Under the book bed of a reading robot hangs a circuit board, parts side down, where a carer's hands can reach it. It needs a cover. Five a year.

Datum: the board's centre on its parts side; U across, V along, heights away from the board.

- Board: 52 × 146 × 1.6, held 10 off the bed by standoffs with M3 threads 7 deep at (-8, -69), (22, -69), (-8, 51) and (16, 51). The cover's screws, M3 × 25, also clamp the board there.
- Sockets: one row along U -20.5, reaching U -17.6; one across V 65, reaching down to V 59.5. Both must stay accessible.
- Two voltage converters near V -35 need air.
- A 5 mm screw in the bed at U 32, V -15 must stay reachable with a straight driver.
- Low parts and tracks run under the cover's edges where these cross the board.

Screw length sets the height. A 25 mm screw through a 17.4 mm cover and a 1.6 mm board leaves 6 mm in a 7 mm thread. Four posts inside the cover press on the board at those screws, so no separate board fixings are needed there.

On the board's outer long side and lower end the walls run past it to 0.5 mm from the bed and close the gap to fingers. They are 2 thick with 1 mm of play, which puts the outside at U 29, just clear of the bed's screw. The other two walls cross the board inside the socket rows. They stop 3 mm above it, which clears the tracks and lets air in; nine slots over the converters let it through.

PETG tolerates their warmth. The cover prints on its closed face, open side up, without support.

CAD program (FreeCAD, mm):

```python
"""Controller cover. Origin at the board's centre on its parts side: x is U, y is -V, and z points away from the board. Both rows of sockets stay outside it."""

import FreeCAD as App
import Part
from FreeCAD import Vector

LEAD_IN = 0.5
M3_CLEAR = 3.4
BOARD_W = 52
BOARD_L = 146
BOARD_T = 1.6
STANDOFF = 10
COVER_HOLES = [(-8, -69), (22, -69), (-8, 51), (16, 51)]
COVER_WALL, COVER_GAP, COVER_LIFT, COVER_H, COVER_EDGE, COVER_END, VENT_V = 2, 1, 3, 17.4, -14.5, 56, -35


def rounded_box(width, length, height, radius, corner):
    box = Part.makeBox(width, length, height, corner)
    upright = [e for e in box.Edges if abs(e.Vertexes[0].Z - e.Vertexes[1].Z) > height / 2]
    return box.makeFillet(radius, upright)


def slot(length, width, height, centre):
    r = width / 2
    x = length / 2 - r
    edges = [
        Part.makeLine(Vector(-x, -r, 0), Vector(x, -r, 0)),
        Part.Arc(Vector(x, -r, 0), Vector(x + r, 0, 0), Vector(x, r, 0)).toShape(),
        Part.makeLine(Vector(x, r, 0), Vector(-x, r, 0)),
        Part.Arc(Vector(-x, r, 0), Vector(-x - r, 0, 0), Vector(-x, -r, 0)).toShape(),
    ]
    return Part.Face(Part.Wire(edges)).extrude(Vector(0, 0, height)).translated(centre)


outer_u, outer_v, skirt = BOARD_W / 2 + COVER_GAP + COVER_WALL, BOARD_L / 2 + COVER_GAP + COVER_WALL, BOARD_T + STANDOFF - LEAD_IN
width, length, middle = outer_u - COVER_EDGE, outer_v + COVER_END, ((outer_u + COVER_EDGE) / 2, (outer_v - COVER_END) / 2)

cover = rounded_box(width, length, skirt + COVER_H, 3, Vector(COVER_EDGE, -COVER_END, -skirt))
cover = cover.makeChamfer(0.8, [e for e in cover.Edges if e.CenterOfMass.z > COVER_H - 0.01])
cover = cover.cut(rounded_box(width - 2 * COVER_WALL, length - 2 * COVER_WALL, skirt + COVER_H - COVER_WALL, 1,
                              Vector(COVER_EDGE + COVER_WALL, -COVER_END + COVER_WALL, -skirt)))

# The two walls that cross the board stop short of it, and let the air in
inner_u, inner_v = outer_u - COVER_WALL, outer_v - COVER_WALL
cover = cover.cut(Part.makeBox(2 * inner_u, 2 * inner_v, 2 * skirt, Vector(-inner_u, -inner_v, COVER_LIFT - 2 * skirt)))

# Posts that clamp the board
posts = [Part.makeCylinder(3.6, COVER_H - COVER_WALL, Vector(u, -v, 0)) for u, v in COVER_HOLES]
cover = cover.multiFuse(posts).removeSplitter()
holes = [Part.makeCylinder(M3_CLEAR / 2, COVER_H, Vector(u, -v, 0)) for u, v in COVER_HOLES]
cover = cover.cut(holes)

# Vents over the converters
vents = [slot(28, 2.5, COVER_WALL, Vector(middle[0], -VENT_V + 6 * i, COVER_H - COVER_WALL)) for i in range(-4, 5)]
cover = cover.cut(vents)

result = cover.removeSplitter()
Part.show(result)
```
